The floor under the engine of a tracked sprayer, which also carries its covers. 200 a year. Datum: x rearward, y right, z up from the cross members' tops.
- Welded to three 50 mm cross members at x −560, −80 and 400. Room: x −825 to 450.
- Engine, 190 kg: M12 bolts at x −320 ± 150, y −50 and 110. It slides 20 mm forward and 30 back. Its 424 mm flywheel, y −170 to −95, turns 175 mm above its feet. A 36 mm exhaust passes down at (170, −115).
- Welded under the floor: two 70 x 50 x 5 mm channels along the rows of engine bolts, from the front cross member to the middle one, which carry the engine; and a 40 mm square tube across the machine, x 209 to 249, y ±270, below the toes of the actuator posts.
- Tank shelves: faces at y ±281, M10 pairs 28 mm apart at x −282 and 115, z 162.5; 300 N a side.
- Console: inside face y ±281 at z 215, leaning in 3° above. M6 studs at x 200 and 390, z 245, lowered in from above.
- Hood edge: z 215.
- Holes: M8 (−712, ±150); M5 (150 ± 45, 210 ± 30); M6 (0 and 170, −188).
- Wet, oily, shaken.

Floor, shelf faces and console supports all lie on one U-shaped section, so I fold them from one laser-cut sheet of 4 mm S235. It welds straight to the cross members, and the walls stiffen the floor's edges.

The walls stop 4 mm below the hood's edge. Between x 175 and 415 they rise as ears that lean in 3° with the console. Slots open at the top let its studs drop in. At the front the walls slope down to 70 mm.

The flywheel reaches 37 mm below the engine's feet, so the floor has a window of 306 x 91 mm. That leaves 8 mm at each side, and about as much at each end with the engine at the limits of its slide. The engine's slots are 13.5 mm wide with 50 mm between end centres. The exhaust's slot has the same travel and is 48 mm wide, 6 mm clear of the pipe all round.

The square tube under the floor spoils that: it starts at x 209, and the pipe reaches x 218 with the engine right back, so it strikes after 21 of the 30 mm. I therefore ask the tube's designer to set it 15 mm further back, at x 224 to 264, before it is welded. There it clears the pipe by 6 mm and still lies under the posts. The deck suits that place without a change, since the exhaust's slot ends at x 224 and leaves whole floor above the tube. With the tube at x 209, the engine can go back only 21 mm.

The model, in FreeCAD:

```python
"""Deck. Folded tub under the engine, its top face at z = 0, with two ears that lean in with the console's walls.
So z = 0 is 4 above the brief's datum; the heights among the constants are from the ground."""

import math

import FreeCAD as App
import Part
from FreeCAD import Vector

SIDES = (-1, 1)
REAR = Vector(1, 0, 0)
RIGHT = Vector(0, 1, 0)
UP = Vector(0, 0, 1)
CLEAR = {3: 3.2, 4: 4.5, 5: 5.5, 6: 6.6, 8: 9, 10: 11, 12: 13.5, 16: 16.5}
BEAM_W = 50
BEAM_H = 100
BEAM_Z = 275
BEAM_TOP = BEAM_Z + BEAM_H / 2
ARM_TUBE = (40, 25, 2.5, 4)
CROSS_XS = (-560, -80, 400)
DECK_X, DECK_T = (-815, CROSS_XS[2] + BEAM_W / 2), 4
DECK_Z = BEAM_TOP + DECK_T
TRAY_Z = 455
POST_XS = (-282, 115)
FOOT_BOLTS = [(-14, 45), (14, 45)]
BEARER_Z = TRAY_Z - ARM_TUBE[1] / 2
CRANK_X = -320
ENGINE_SLIDE = (-20, 30)
ENGINE_YS = (-50, 110)
ENGINE_BOLTS = [(x, y) for x in (-150, 150) for y in ENGINE_YS]
FLYWHEEL_Y = (-170, -95)
EXHAUST = (170, -115)
SHIELD_SCREWS = [(0, -188), (170, -188)]
COVER_T = 3
COVER_Z = 540
COVER_HALF = 284
COVER_DRAFT = 3
WALL_Y = COVER_HALF - COVER_T  # outside of the deck's side walls
COVER_SCREW_XS = (200, 390)
COVER_SCREW_Z = 570
BATTERY_X = -712
CLAMP_Y = 150
BOX_AT = Vector(150, 210, DECK_Z)
BOX_FEET = [(x, y) for x in (-45, 45) for y in (-30, 30)]


def polar(radius, angle):
    return radius * math.cos(math.radians(angle)), radius * math.sin(math.radians(angle))


def block(xs, ys, zs):
    return Part.makeBox(xs[1] - xs[0], ys[1] - ys[0], zs[1] - zs[0], Vector(xs[0], ys[0], zs[0]))


def rod(diameter, start, axis, length):
    return Part.makeCylinder(diameter / 2, length, start, axis)


def outline(points, across=REAR, up=RIGHT):
    """A face through points (x, y) or (x, y, corner radius)."""
    corners = [across * p[0] + up * p[1] for p in points]
    bends = []
    for i, corner in enumerate(corners):
        if len(points[i]) < 3:
            bends.append([corner])
            continue
        radius = points[i][2]
        back = (corners[i - 1] - corner).normalize()
        ahead = (corners[(i + 1) % len(corners)] - corner).normalize()
        angle = back.getAngle(ahead) / 2
        reach = radius / math.tan(angle)
        inward = (back + ahead).normalize()
        crown = corner + inward * (radius / math.sin(angle) - radius)
        bends.append([corner + back * reach, crown, corner + ahead * reach])
    edges = []
    for bend, following in zip(bends, bends[1:] + bends[:1]):
        if len(bend) == 3:
            edges.append(Part.Arc(*bend).toShape())
        edges.append(Part.LineSegment(bend[-1], following[0]).toShape())
    return Part.Face(Part.Wire(edges))


def panel(xs, ys, radius):
    return outline([(xs[0], ys[0], radius), (xs[1], ys[0], radius), (xs[1], ys[1], radius), (xs[0], ys[1], radius)])


def slot(spread, width):
    """A slot along x, centred on the origin; spread is between the centres of its ends."""
    x, y = spread / 2, width / 2
    a, b, c, d = Vector(-x, -y, 0), Vector(x, -y, 0), Vector(x, y, 0), Vector(-x, y, 0)
    edges = [
        Part.LineSegment(a, b).toShape(),
        Part.Arc(b, Vector(x + y, 0, 0), c).toShape(),
        Part.LineSegment(c, d).toShape(),
        Part.Arc(d, Vector(-x - y, 0, 0), a).toShape(),
    ]
    return Part.Face(Part.Wire(edges))


def folded(points, thickness, radius, across, up):
    """The section of a folded sheet: one face runs through points, the metal lies to their left."""
    line = [Vector(y, z, 0) for y, z in points]
    normals = [Vector(0, 0, 1).cross(b - a).normalize() for a, b in zip(line, line[1:])]
    near, far = [], []
    for p, before, after in zip(line, normals[:1] + normals, normals + normals[-1:]):
        q, turn = p + (before + after) * (thickness / (1 + before.dot(after))), before.cross(after).z
        radii = [(), ()] if abs(turn) < 1e-6 else [(radius + thickness,), (radius,)][::1 if turn > 0 else -1]
        near.append((p.x, p.y, *radii[0]))
        far.append((q.x, q.y, *radii[1]))
    return outline(near + far[::-1], across, up)


def lean(z):
    """How far the covers' walls have leant in at height z."""
    return (z - COVER_Z) * math.tan(math.radians(COVER_DRAFT))


WALL_OUT, WALL_UP = polar(1, COVER_DRAFT)
SIDE_STUDS = [(Vector(x, s * (COVER_HALF - lean(COVER_SCREW_Z)), COVER_SCREW_Z), Vector(0, s * WALL_OUT, WALL_UP)) for s in SIDES for x in COVER_SCREW_XS]

top, ear, ears = COVER_Z - DECK_Z, COVER_SCREW_Z + 18, (COVER_SCREW_XS[0] - 25, COVER_SCREW_XS[1] + 25)
half = [(WALL_Y, -DECK_T), (WALL_Y, top), (WALL_Y - lean(ear), ear - DECK_Z)]
slide, middle = ENGINE_SLIDE[1] - ENGINE_SLIDE[0], sum(ENGINE_SLIDE) / 2

section = folded([(-y, z) for y, z in half[::-1]] + half, DECK_T, 5, RIGHT, UP)
deck = section.translated(REAR * DECK_X[0]).extrude(REAR * (DECK_X[1] - DECK_X[0]))

side = outline([(DECK_X[0], 70), (DECK_X[0] + 100, top - 4, 20), (ears[0], top - 4), (ears[0], 400), (DECK_X[0], 400)], REAR, UP)
deck = deck.cut(side.translated(RIGHT * -400).extrude(RIGHT * 800))
deck = deck.cut(block((ears[1], DECK_X[1]), (-400, 400), (70, 400)))

down = Vector(0, 0, -DECK_T)
cuts = [panel((CRANK_X + ENGINE_SLIDE[0] - 128, CRANK_X + ENGINE_SLIDE[1] + 128), (FLYWHEEL_Y[0] - 8, FLYWHEEL_Y[1] + 8), 10).extrude(down)]
for x, y in ENGINE_BOLTS:
    cuts.append(slot(slide, CLEAR[12]).translated(Vector(CRANK_X + middle + x, y, 0)).extrude(down))
cuts.append(slot(slide, 48).translated(Vector(EXHAUST[0] + middle, EXHAUST[1], 0)).extrude(down))

holes = [(BATTERY_X, s * CLAMP_Y, CLEAR[8]) for s in SIDES]
holes += [(BOX_AT.x + x, BOX_AT.y + y, CLEAR[5]) for x, y in BOX_FEET]
holes += [(x, y, CLEAR[6]) for x, y in SHIELD_SCREWS]
for x, y, diameter in holes:
    cuts.append(rod(diameter, Vector(x, y, -DECK_T), UP, DECK_T))

for x, z in [(x + dx, BEARER_Z + dz) for x in POST_XS for dx, dz in FOOT_BOLTS]:
    cuts.append(rod(CLEAR[10], Vector(x, -400, z - DECK_Z), RIGHT, 800))

for point, way in SIDE_STUDS:  # the console's studs drop into open slots
    place = App.Placement(point - Vector(0, 0, DECK_Z), App.Rotation(UP, way.cross(UP), way, "ZXY"))
    opening = slot(32, 8).translated(Vector(14, 0, 0)).extrude(Vector(0, 0, -20))
    cuts.append(opening.transformed(place.toMatrix()))

for tool in cuts:
    deck = deck.cut(tool)

result = deck.removeSplitter()
Part.show(result)
```
